Needed: the lever of a violin fine tuner, 80,000 a year. A screw presses its rear arm down to draw the string back. Sweaty hands touch it.

Positions from the pivot axis:
- The pin is 1.5 mm thick, in a channel 2.7 mm wide.
- The screw's axis is 20 mm behind. Its round tip, 0.8 mm in radius, moves from 2.3 mm above the pivot to 3.0 mm below, at 0.4 mm a turn. At the top, the arm rests against a rim at the same 2.3 mm height.
- The channel's web begins 2 mm behind, 2.8 to 3.4 mm up. The tailpiece's wood begins 6 mm behind.
- The string has a 3 mm ball, is up to 1 mm thick beside it, and is hooked in from above. It pulls forward with 85 N, or 130 N in an overload.
- The string must move at least 2 mm, and at most 0.2 mm a turn.
- Nothing may sink more than 9 mm below the pivot.

The travel sets the string's height. Below about 7.9 mm over the pivot it moves less than 2 mm; above 10 mm it exceeds 0.2 mm a turn. I seat the ball at 8.8 mm, which gives 2.2 mm.

The outline is flat, so the lever is blanked from 2.5 mm C45 strip. It is hardened and tempered against wear from the ball and the screw tip, then gold plated. The upright is about 3 mm deep above the arm and sees some 200 MPa at 130 N.

A sawn V makes the fork, 1.1 mm wide at its floor and 1.7 mm at its mouth: the string drops in and the ball stays behind. The floor is 7 mm up, low enough for the string to clear it when the lever is fully tilted. The prongs hook over the ball to stop it riding up.

The pivot hole is 1.6 mm, for free movement. A second hole, 17 mm behind, keeps the lever from turning under the saw.

The model, in FreeCAD:

```python
"""Lever, drawn on its side about the pivot's axis: X runs to the rear, and the heights, called z below, run along Y."""

import math

import FreeCAD as App
import Part
from FreeCAD import Vector

LEVER_T, HUB_R, LEVER_H, LEVER_HOLE_D = 2.5, 2.3, 12.1, 1.6
SLIT_W, SLIT_MOUTH = 1.1, 1.7
SLIT_Z = 7  # a plain floor, so deep that the string clears it at every setting
ARM_L, ARM_TOP = 22, 2.3
LEVER_HOLES = [(0, 0), (17, 0)]  # the pivot, and a hole that locates the lever for slitting and hangs it for plating
BALL_D = 3  # the standard ball end of a violin string
CRANK = [  # corners of the lever about its pivot: x, z, radius
    (-HUB_R, -HUB_R, HUB_R),
    (ARM_L, -HUB_R, 3),
    (ARM_L, ARM_TOP, 1),
    (0.5, ARM_TOP, 1),
    (1.1, 6.8, 3),
    (0.1, 9.5, BALL_D / 2),  # seat for the ball
    (4.7, LEVER_H, 1),  # hook
    (-HUB_R, LEVER_H, 3),
]
BREAK = 0.2


def corner_arc(before, corner, after):
    """Start, middle and end of the arc that rounds a corner."""
    x, z, r = corner
    p = Vector(x, z, -LEVER_T / 2)
    u = Vector(before[0] - x, before[1] - z, 0).normalize()
    v = Vector(after[0] - x, after[1] - z, 0).normalize()
    half = u.getAngle(v) / 2
    tangent = r / math.tan(half)
    middle = p + (u + v).normalize() * (r / math.sin(half) - r)
    return p + u * tangent, middle, p + v * tangent


arcs = [corner_arc(*corners) for corners in zip(CRANK[-1:] + CRANK[:-1], CRANK, CRANK[1:] + CRANK[:1])]
outline = []
for arc, following in zip(arcs, arcs[1:] + arcs[:1]):
    outline.append(Part.Arc(*arc).toShape())
    outline.append(Part.LineSegment(arc[2], following[0]).toShape())

lever = Part.Face(Part.Wire(outline)).extrude(Vector(0, 0, LEVER_T))
lever = lever.makeFillet(BREAK, [e for e in lever.Edges if e.BoundBox.ZLength < LEVER_T / 2])
holes = [
    Part.makeCylinder(LEVER_HOLE_D / 2, LEVER_T + 2, Vector(x, z, -LEVER_T / 2 - 1))
    for x, z in LEVER_HOLES
]

slit = Part.Face(  # slit for the string
    Part.makePolygon([
        Vector(-ARM_L, SLIT_Z, -SLIT_W / 2),
        Vector(-ARM_L, LEVER_H, -SLIT_MOUTH / 2),
        Vector(-ARM_L, LEVER_H, SLIT_MOUTH / 2),
        Vector(-ARM_L, SLIT_Z, SLIT_W / 2),
        Vector(-ARM_L, SLIT_Z, -SLIT_W / 2),
    ])
).extrude(Vector(2 * ARM_L, 0, 0))

result = lever.cut(holes).cut(slit)
Part.show(result)
```
